This part is the underside of a toy quadcopter's body. Datum: the floor below its centre, z up, nose to -y. It holds a 27 x 20 x 7.5 mm battery of 7.7 g, centred, with its underside at z = 7, and carries a circuit board at z = 18, which has 1.6 mm holes at x, y = ±13.6 and 1.4 mm holes at (±11.8, -11.8).

Motors of 6 mm stand at x, y = ±22, with rear ends at z = 16.2. The upper shell meets it at z = 18; its barbs reach 6.3 mm from each motor axis, up to z = 22.8, and 1.4 mm screws rise into it through the board. Its nose surround, 11.2 mm wide, stands on the seam with its face at y = -14. The base of the craft's cage has seats at z = 2.4, 0.9 mm to +x of each motor axis, with 1.6 mm screw holes, and 2.1 mm posts up to z = 11.5, 2.7 mm to -x. In a fall the battery presses with 6 N. We need 100,000 a year.

Weight decides here, so the shell is polypropylene with 0.8 mm walls, moulded with its parting line at the seam. The battery bay is 28 x 21 mm inside, which leaves 0.5 mm all round, and its rim is bevelled so the battery drops in.

Four bosses carry the board and hide the screw heads. Two 1.3 mm pegs, both at the front, stop the board from going in backwards. Ribs in each pod hold the motor upright until the upper shell is on.

Outside each pod a loop 1 mm thick snaps over the barb. It bends out about 0.4 mm over 5 mm, a strain of 1.5 x 1 x 0.4/5² = 2.4%, which polypropylene takes. A flare at its top leads it over.

The feet have 1.1 mm pilots 3.2 mm deep and are cored out above, so they don't sink in cooling. Sockets of 2.3 mm take the posts with 0.2 mm of play; the screws do the holding.

The model, in CadQuery:

```python
"""Lower shell."""

import cadquery as cq
import math

DRAFT = 1  # degrees, on moulded walls
FINE_DRAFT = 0.6  # degrees, on ribs and bosses
PAD_H = 2.4  # seats under the feet
POST_D = 2.1
POST_X = -2.7  # from the motor's axis; all four stand on one side, so the body fits one way only
POST_TOP = 11.5
POST_PLAY = 0.2  # in the pod: the posts locate the body, and a screw in each foot holds it
PILOT_D = 1.1
CLEAR_D = 1.6
RECESS_D = 3
RECESS_H = 1.3
LEAD_IN = 0.3
BODY_SCREW_XY = 13.6
MOTOR_XY = 22
WALL = 0.8
SEAM = 18
WAIST_SKEW = 0.06  # the body is so much wider, and shorter, than its mean waist
WAIST = 14.3  # from the middle to the seam, between two arms
NECK = 4.3  # half width of an arm at the seam
TRAY_Z = 14.5
TRAY_EDGE = 1  # how far the tray rolls in under the seam
TONGUE = (3, 0.8, 1.4)  # length, thickness and height over the seam, at each side of an arm
TONGUE_AT = 21.5
TONGUE_PLAY = 0.1
PEG = (1.3, 1.6)  # on both front arms, so that the board fits one way only
PEG_AT = 16.7
PIP = (0.9, 0.3, 1.6)  # diameter, height, pitch: one marks a clockwise propeller and its arm, two an anticlockwise one
PIP_AT = 23.3  # under the arm
PILOT_DEPTH = 3.2
POD_R = 5.7
POD_TOP = 32
POD_BOTTOM = 8.5
CUP_R = 5.15  # the lower pod, under its band
BAND_H = 1.8
POD_RIB = 0.8  # four in each half of a pod
CRADLE_TOP = 21  # the lower ribs hold the motor upright until the upper shell is on, and lead that shell in
CRADLE_PLAY = 0.1
LEAD_NOTCH = 4
FOOT_D = 3.6
FOOT_X = 0.9
LATCH_W = 5
LATCH_T = 1
LATCH_SLOT = 2.4
LATCH_GAP = 0.15
LATCH_ROOT = 13
LATCH_CATCH = 23
LATCH_TOP = 25.2
LATCH_FLARE = 0.8
CELL = (27, 20, 7.5)
CELL_PLAY = 0.5
BAY_Z = 6.2
BAY_TOP = 16.5  # where its ends have run into the tray's flanks
BAY_WINDOW = (4, 7)
BAY_WINDOW_X = 5
NOSE_Y = -14  # face of the surround
NOSE_WALL = 1
SURROUND = (11.2, 8.2)
MOTOR_D = 6
MOTOR_L = 15
MOTOR_Z = POD_TOP - WALL
MOTOR_R = MOTOR_XY * math.sqrt(2)
ROTORS = [("front left", -45, -1, 56), ("front right", 225, 1, 112), ("rear right", 135, -1, 37), ("rear left", 45, 1, 149)]
ARMS = [arm for _, arm, _, _ in ROTORS]


def polar(radius, angle, z=0.0, across=0.0):
    """A point so far out along a direction, and so far to the left of it."""
    c, s = math.cos(math.radians(angle)), math.sin(math.radians(angle))
    return cq.Vector(radius * c - across * s, radius * s + across * c, z)


def lean(height, angle=DRAFT):
    return height * math.tan(math.radians(angle))


def pips(hand, middle):
    """Where the marks of a hand lie along a line."""
    return [middle] if hand < 0 else [middle - PIP[2] / 2, middle + PIP[2] / 2]


PODS = [polar(MOTOR_R, arm) for arm in ARMS]
FEET = [pod + cq.Vector(FOOT_X, 0, 0) for pod in PODS]
POSTS = [pod + cq.Vector(POST_X, 0, 0) for pod in PODS]
BODY_SCREWS = [polar(BODY_SCREW_XY * math.sqrt(2), arm) for arm in ARMS]
PEGS = [polar(PEG_AT, arm) for arm in ARMS[:2]]


def cones(points, z, bottom_r, top_r, height):
    """An upright cone at each point, with its lower end at z."""
    return cq.Workplane("XY").newObject(
        [cq.Solid.makeCone(bottom_r, top_r, height, point + cq.Vector(0, 0, z)) for point in points]
    )


def cylinders(points, z, radius, height):
    """An upright cylinder at each point, with its lower end at z."""
    return cq.Workplane("XY", origin=(0, 0, z)).pushPoints(points).circle(radius).extrude(height)


def x_section(z, waist, neck, reach):
    """One level of the body: four arms that flow into each other at the waist."""
    def flank(width, side):
        root = width / math.sqrt(2)
        flare = root - neck
        for t in (0, 0.16, 0.36, 0.58, 0.78, 0.93):
            run = t * (reach - root)
            yield root + run, side * (root - flare * (1 - math.exp(-run / flare))) * math.sqrt(1 - t**7)

    points = []
    for arm, skew in zip((45, 135, 225, 315), (WAIST_SKEW, -WAIST_SKEW) * 2):
        outline = [*flank(waist * (1 + skew), -1), (reach, 0), *list(flank(waist * (1 - skew), 1))[:0:-1]]
        points += [polar(along, arm, z, across) for along, across in outline]
    points = points[12:] + points[:12]  # it closes at the tail
    return cq.Edge.makeSpline(points, periodic=True, parameters=list(range(len(points) + 1)))


def tray_form(inset):
    """The lower skin, or its room: a flat X with a rolled edge."""
    levels = []
    for turn in range(70, -1, -7):
        depth = (SEAM - TRAY_Z - inset) * math.sin(math.radians(turn)) / math.sin(math.radians(70))
        roll = inset + (TRAY_EDGE - inset * 0.7) * (1 - math.cos(math.radians(turn))) + lean(depth, 2)
        level = x_section(SEAM - depth, WAIST - roll, NECK - roll, MOTOR_R + 1 - roll)
        levels.append(cq.Wire.assembleEdges([level]))
    return cq.Workplane(obj=cq.Solid.makeLoft(levels))


def at_pods(shape):
    """A copy at each motor, with its +x pointing out along the arm."""
    copies = cq.Workplane("XY")
    for arm in ARMS:
        copies.add(shape.translate((MOTOR_R, 0, 0)).rotate((0, 0, 0), (0, 0, 1), arm))
    return copies


def lower_pod_form(inset):
    top, floor, band = SEAM + inset, POD_BOTTOM + inset, SEAM - BAND_H + inset / 3
    return (
        cq.Workplane("XZ")
        .polyline([(0, floor), (CUP_R - 0.3 - inset, floor), (CUP_R - inset, band - 1), (POD_R - 0.1 - inset, band), (POD_R - inset, top), (0, top)])
        .close()
        .revolve(360, (0, 0, 0), (0, 1, 0))
        .edges("<Z")
        .fillet(1.6 - inset)
    )


def latch_back():
    """Radius and height along the side of a latch that faces its pod; the flare at the top leads it over the barb."""
    back = POD_R + LATCH_GAP
    return [(back, SEAM), (back + lean(LATCH_CATCH - SEAM), LATCH_CATCH + 0.7), (back + LATCH_FLARE, LATCH_TOP)]


def latch():
    """A loop that rises from the lower pod and snaps over the barb of the upper one."""
    side = [(CUP_R - WALL, LATCH_ROOT), (CUP_R - 0.3, LATCH_ROOT), *[(r + LATCH_T, z) for r, z in latch_back()], *latch_back()[::-1], (CUP_R - WALL, SEAM)]
    half, slot, height = LATCH_W / 2, LATCH_SLOT / 2, LATCH_TOP - LATCH_ROOT
    right = [(slot, LATCH_CATCH), (slot + lean(height, FINE_DRAFT), LATCH_ROOT), (half - lean(height, FINE_DRAFT) + 0.1, LATCH_ROOT), (half + 0.1, LATCH_TOP)]
    front = cq.Workplane("YZ").polyline([*right, *[(-y, z) for y, z in right[::-1]]]).close().extrude(2 * POD_R)
    return cq.Workplane("XZ").polyline(side).close().extrude(LATCH_W, both=True).intersect(front)


def bay_outline(grow):
    """The bay's inside at its floor, grown all round."""
    return (
        cq.Sketch()
        .rect(CELL[0] + 2 * (CELL_PLAY + grow), CELL[1] + 2 * (CELL_PLAY + grow))
        .vertices()
        .fillet(1.1 + grow)
    )


def bay_form(inset):
    depth = BAY_TOP - BAY_Z
    return (
        cq.Workplane(cq.Plane((0, 0, BAY_TOP + inset), (1, 0, 0), (0, 0, -1)))
        .placeSketch(bay_outline(WALL - inset + lean(depth, FINE_DRAFT)))
        .extrude(depth, taper=FINE_DRAFT)
        .faces("<Z")
        .edges()
        .fillet(0.8 - inset / 2)
    )


def bay_lead_in():
    """Breaks the bay's rim for the cell"""
    return (
        cq.Workplane("XY", origin=(0, 0, TRAY_Z + 0.1))
        .placeSketch(bay_outline(0))
        .extrude(WALL, taper=-40)
        .cut(cq.Workplane("XY").box(2 * CELL[0], CELL[1] / 2, 2 * SEAM))
    )


def bay_windows():
    height = BAY_WINDOW[1] + 1
    middle = BAY_Z - 1 + height / 2
    pair = (
        cq.Sketch()
        .push([(-BAY_WINDOW_X, middle), (BAY_WINDOW_X, middle)])
        .trapezoid(BAY_WINDOW[0] + 0.2, height, 90 - DRAFT)
    )
    return (
        cq.Workplane("XZ", origin=(0, 1.5 - CELL[1] / 2, 0))
        .placeSketch(pair)
        .extrude(4)
        .mirror("XZ", (0, 0, 0), union=True)
    )


def lead_notch():
    """The way for a motor's leads, from its pod into the arm"""
    height = 2 * (SEAM - TRAY_Z)
    floor_width = LEAD_NOTCH - 2 * lean(height, 2 * DRAFT)
    return (
        cq.Workplane("YZ", origin=(-POD_R - 1, 0, TRAY_Z + WALL + height / 2))
        .placeSketch(cq.Sketch().trapezoid(floor_width, height, 90 + 2 * DRAFT))
        .extrude(POD_R)
    )


def cradle():
    """Four ribs with a step for the can's rear rim. Over the seam they are the upper pod's pilot"""
    floor, step, seat, pilot = POD_BOTTOM + WALL / 2, MOTOR_Z - MOTOR_L - CRADLE_PLAY, (MOTOR_D + CRADLE_PLAY) / 2, POD_R - WALL - TONGUE_PLAY
    profile = [(seat - 0.65, floor), (CUP_R - 1.6, floor), (CUP_R - WALL, floor + 1), (CUP_R - WALL / 2, SEAM - BAND_H - 1), (POD_R - WALL / 2, SEAM), (pilot, SEAM), (pilot - 0.1, CRADLE_TOP - 1),
               (pilot - 0.6, CRADLE_TOP), (seat + 0.4, CRADLE_TOP), (seat + lean(4, FINE_DRAFT), CRADLE_TOP - 0.8), (seat, step), (seat - 0.55, step)]
    drafted = (
        cq.Workplane("XY", origin=(0, 0, CRADLE_TOP))
        .rect(4 * POD_R, POD_RIB)
        .extrude(floor - CRADLE_TOP, taper=-FINE_DRAFT)
    )
    rib = cq.Workplane("XZ").polyline(profile).close().extrude(POD_RIB, both=True).intersect(drafted)
    ribs = cq.Workplane("XY")
    for turn in ARMS:
        ribs.add(rib.rotate((0, 0, 0), (0, 0, 1), turn))
    return ribs


def nearest(outline, spot):
    """The point of a body's outline that lies closest to a spot."""
    def gap(u):
        return (outline.positionAt(u, mode="parameter") - spot).Length

    start = min(range(1, 12 * len(ARMS)), key=gap)  # twelve points to an arm
    low, high = start - 1, start + 1
    for _ in range(50):
        third = (high - low) / 3
        if gap(low + third) < gap(high - third):
            high -= third
        else:
            low += third
    return outline.positionAt((low + high) / 2, mode="parameter")


def tongues():
    """They rise inside the wall at each side of an arm, and keep the seam in line."""
    length, thickness, height = TONGUE
    face, floor = -TONGUE_PLAY, TRAY_Z + WALL / 2 - SEAM
    back = face - thickness
    drafted = (
        cq.Workplane("XY", origin=(0, 0, height))
        .rect(2 * length, length)
        .extrude(floor - height, taper=-DRAFT)
    )
    tongue = (  # +x points into the wall
        cq.Workplane("XZ")
        .polyline([(back - lean(height - floor), floor), (-WALL / 2, floor), (WALL / 2, 0), (face, 0), (face - 0.05, height - 0.5), (face - LEAD_IN, height), (back, height)])
        .close()
        .extrude(length, both=True)
        .intersect(drafted)
    )
    wall = x_section(SEAM, WAIST - WALL, NECK - WALL, MOTOR_R + 1 - WALL)
    spots = [polar(TONGUE_AT, arm, SEAM, side * NECK / 2) for arm in ARMS for side in (-1, 1)]
    copies = cq.Workplane("XY")
    for spot in spots:
        point = nearest(wall, spot)
        copies.add(tongue.val().moved(cq.Location(cq.Plane(point, point - spot, (0, 0, 1)))))
    return copies


socket_r = (POST_D + POST_PLAY) / 2
r, top = PEG[0] / 2, SEAM + PEG[1]
peg = (
    cq.Workplane("XZ")
    .polyline([(0, TRAY_Z + 0.1), (r + 0.35, TRAY_Z + 0.1), (r + 0.3, SEAM), (r, SEAM), (r, top - 0.5), (r - LEAD_IN, top), (0, top)])
    .close()
    .revolve(360, (0, 0, 0), (0, 1, 0))
)

shell = tray_form(0).union(bay_form(0)).cut(tray_form(WALL))
shell = shell.union(at_pods(lower_pod_form(0).union(latch())))

# chin under the nose
chin = (
    cq.Workplane("XY", origin=(0, NOSE_Y + NOSE_WALL, SEAM))
    .rect(SURROUND[0], 2 * NOSE_WALL)
    .extrude(TRAY_Z + WALL / 2 - SEAM, taper=DRAFT)
)
shell = shell.union(chin)

feet = cones(FEET, PAD_H, FOOT_D / 2 - lean(POD_BOTTOM - PAD_H), FOOT_D / 2, POD_BOTTOM - PAD_H + 0.5)
shell = shell.union(feet).edges("<Z").fillet(0.3)

shell = shell.cut(bay_form(WALL)).cut(at_pods(lower_pod_form(WALL).union(lead_notch())))
shell = shell.cut(bay_lead_in()).cut(bay_windows())

# bosses that carry the board
shell = shell.union(cones(BODY_SCREWS, SEAM - 3, RECESS_D / 2 + WALL, RECESS_D / 2 + WALL - lean(3), 3))
for place in PEGS:
    shell = shell.union(peg.translate(place))
shell = shell.union(tongues())

# sockets for the cage's posts
height = POST_TOP + POST_PLAY - POD_BOTTOM + WALL / 2
shell = shell.union(cones(POSTS, POD_BOTTOM + WALL / 2, socket_r + WALL + lean(height), socket_r + WALL, height))
shell = shell.union(at_pods(cradle()))
marks = [polar(along, arm) for _, arm, hand, _ in ROTORS for along in pips(hand, PIP_AT)]
shell = shell.union(cones(marks, TRAY_Z - PIP[1], PIP[0] / 2 - 0.1, PIP[0] / 2, PIP[1]))

# each foot has a screw pilot and is cored out above it
cored = POD_BOTTOM + WALL - PAD_H - PILOT_DEPTH + 0.2
shell = shell.cut(cones(FEET, PAD_H + PILOT_DEPTH, CLEAR_D / 2 - lean(cored), CLEAR_D / 2, cored))
shell = shell.cut(cylinders(FEET, PAD_H, PILOT_D / 2, PILOT_DEPTH))

shell = shell.cut(cylinders(POSTS, POD_BOTTOM, socket_r, POST_TOP + POST_PLAY - POD_BOTTOM))
shell = shell.cut(cylinders(BODY_SCREWS, TRAY_Z, CLEAR_D / 2, SEAM - TRAY_Z))
shell = shell.cut(cylinders(BODY_SCREWS, TRAY_Z - RECESS_H, RECESS_D / 2, 2 * RECESS_H))

result = shell
```
